We need the inner half of a toy robot's right wheel. It connects the wheel to its axle and closes the hollow outer half. Datum: the wheel's middle plane on its axis, outward positive; mm.

- Axle sleeve: hexagon 6.0 across flats at its end face, at -6.25, widening to 6.25 at a flange that ends at -18.05. A screw, 2.2 x 8 with a head 4.2 across, goes into its end from outside.
- Outer half, in clear ABS: a skirt between radii 29.8 and 30.7 ends at -2.2 and is to be joined for good. It has three sockets, 4.75 across and 3.3 deep, facing us at +1.7 on radius 26.6, and a central hole 8.4 across at 6.3 to 7.5.
- Tyre: a 4 mm cord, outside radius 35, which needs a shoulder at -2.2.

The drive gives up to 29 mN m, and the wheel may carry 3 N. Children fit and remove it with a screwdriver. 50,000 a year.

A permanent joint to clear ABS points to the same ABS and an ultrasonic weld. A ridge 0.5 mm wide and 0.35 mm high runs round the flange, under the end of the skirt, and melts into it. Three 4.6 mm pegs locate the halves, and a spigot of 29.65 mm radius fits inside the skirt.

The flange runs out to radius 33. That makes the tyre's inner shoulder and stays 2 mm short of the tread.

Torque goes through a long hexagonal socket in the hub, with 0.15 mm of clearance and the same taper as the sleeve, so the wheel slides on easily and doesn't wobble. The socket's floor is 2 mm thick and is clamped against the sleeve's end, which leaves 6 mm of screw in the sleeve. A 5 mm well leads the screwdriver in through the 8 mm hub tip, which shows in the outer half's hole.

The web is 1.2 mm thick, and the pegs are cored from behind so that they don't sink.

The part in OpenSCAD (millimetres):

```openscad
// Right wheel disc.

$fn = 180;
eps = 0.01;

RIB = 1.2;
FINE_DRAFT = 0.6;  // on ribs, bores and guiding faces
PLAY = 0.25;  // running clearance, on the diameter or at each end
SLIP = 0.15;  // clearance of what is only located
LEAD = 0.3;  // lead-in chamfer
PEG_D = 4.6;
PEG_CORE_D = 2.2;
DIRECTOR_W = 0.5;  // the ridge that melts in an ultrasonic weld
DIRECTOR_H = 0.35;
SCREW_HOLE_D = 2.4;
SCREW_FLOOR = 2;
WELL_D = 5;
HEX_AF = 6;
SLEEVE_L = 13;
AXLE_Z = 35;
SEAM_Y = 2;
AXLE_BOSS_END = 24.5;
TRACK = 84;
TYRE_CORD = 4;
RIM_R = 33;
SEAT_R = AXLE_Z - TYRE_CORD;
GROOVE = TYRE_CORD / 2 + 0.2;
WHEEL_WALL = 1.2;
WEB_Z = 1.7;
WHEEL_PEG_R = 26.6;
WHEEL_PEG_L = 3;
WHEEL_PEGS = 3;
HUB_D = 9.4;
HUB_TIP_D = 8;
HUB_TIP_Z = 8.5;
SLEEVE_END = AXLE_BOSS_END - SEAM_Y + PLAY + SLEEVE_L;

function slope(length, draft = FINE_DRAFT) = length * tan(draft);

// Revolves an outline of [radius, z] about Z.
module turned(points) {
    rotate_extrude() polygon(points);
}

// A boss or peg from its root at z0 to its tip at z1, where it is d across.
module post(z0, z1, d, lead = LEAD) {
    way = z1 > z0 ? 1 : -1;
    root = d / 2 + slope(abs(z1 - z0));
    turned([
        [0, z0 - way * eps], [root, z0 - way * eps], [root, z0],
        [d / 2, z1 - way * lead], [d / 2 - lead, z1], [0, z1]
    ]);
}

// A cored hole from its chamfered mouth at z0 to z1, where it is d across.
module bore(z0, z1, d, draft = 0, lead = LEAD) {
    way = z1 > z0 ? 1 : -1;
    mouth = d / 2 + slope(abs(z1 - z0), draft);
    start = lead > 0 ? [[mouth + lead, z0], [mouth, z0 + way * lead]] : [[mouth, z0]];
    turned(concat(
        [[0, z0 - way * eps], [mouth + lead, z0 - way * eps]],
        start,
        [[d / 2, z1], [0, z1]]
    ));
}

// The ridge round a seam as it is moulded; it is drawn into the piece that it is welded to.
module energy_director(r, z) {
    turned([
        [r - DIRECTOR_W / 2, z - eps], [r + DIRECTOR_W / 2, z - eps],
        [r + DIRECTOR_W / 2, z], [r, z + DIRECTOR_H], [r - DIRECTOR_W / 2, z]
    ]);
}

// The seat of a hub sleeve, with the well for its screw beyond.
module hex_socket(mouth, floor_z, tip) {
    af = HEX_AF + SLIP;
    lead_r = HEX_AF * 0.6 + LEAD;
    translate([0, 0, mouth])
        cylinder(h = floor_z - mouth,
                 r1 = (af / 2 + slope(floor_z - mouth)) / cos(30),
                 r2 = af / 2 / cos(30), $fn = 6);
    translate([0, 0, mouth - eps])
        cylinder(h = lead_r + eps, r1 = lead_r + eps, r2 = 0);
    bore(floor_z, floor_z + SCREW_FLOOR + eps, SCREW_HOLE_D, lead = 0);
    bore(tip, floor_z + SCREW_FLOOR, WELL_D, draft = FINE_DRAFT);
}

module at_wheel_pegs() {
    for (k = [0 : WHEEL_PEGS - 1])
        rotate([0, 0, 360 * k / WHEEL_PEGS])
            translate([WHEEL_PEG_R, 0, 0])
                children();
}

hub_end = SLEEVE_END - SLEEVE_L + RIB + PLAY - TRACK / 2;
SKIRT_R = SEAT_R - WHEEL_WALL;

spigot = SKIRT_R - 0.15;
inner = -GROOVE - WHEEL_WALL;

difference() {
    union() {
        turned([
            [0, WEB_Z], [spigot - 0.5, WEB_Z], [spigot - 0.05, WEB_Z - 0.5],
            [spigot, -GROOVE], [RIM_R, -GROOVE],
            [RIM_R, inner + LEAD], [RIM_R - LEAD, inner],
            [spigot - WHEEL_WALL + 0.2, inner],
            [spigot - WHEEL_WALL - 0.2, WEB_Z - WHEEL_WALL],
            [0, WEB_Z - WHEEL_WALL]
        ]);
        post(WEB_Z - WHEEL_WALL, hub_end, HUB_D);
        post(WEB_Z, HUB_TIP_Z, HUB_TIP_D);
        at_wheel_pegs() post(WEB_Z, WEB_Z + WHEEL_PEG_L, PEG_D);
        energy_director((SKIRT_R + SEAT_R - LEAD) / 2, -GROOVE);  // melts into the end of the dome's skirt
    }
    // pegs are cored from the back of the web
    at_wheel_pegs()
        bore(WEB_Z - WHEEL_WALL, WEB_Z + WHEEL_PEG_L - RIB, PEG_CORE_D, draft = FINE_DRAFT, lead = 0);
    hex_socket(hub_end, SLEEVE_END - TRACK / 2, HUB_TIP_Z);
}
```
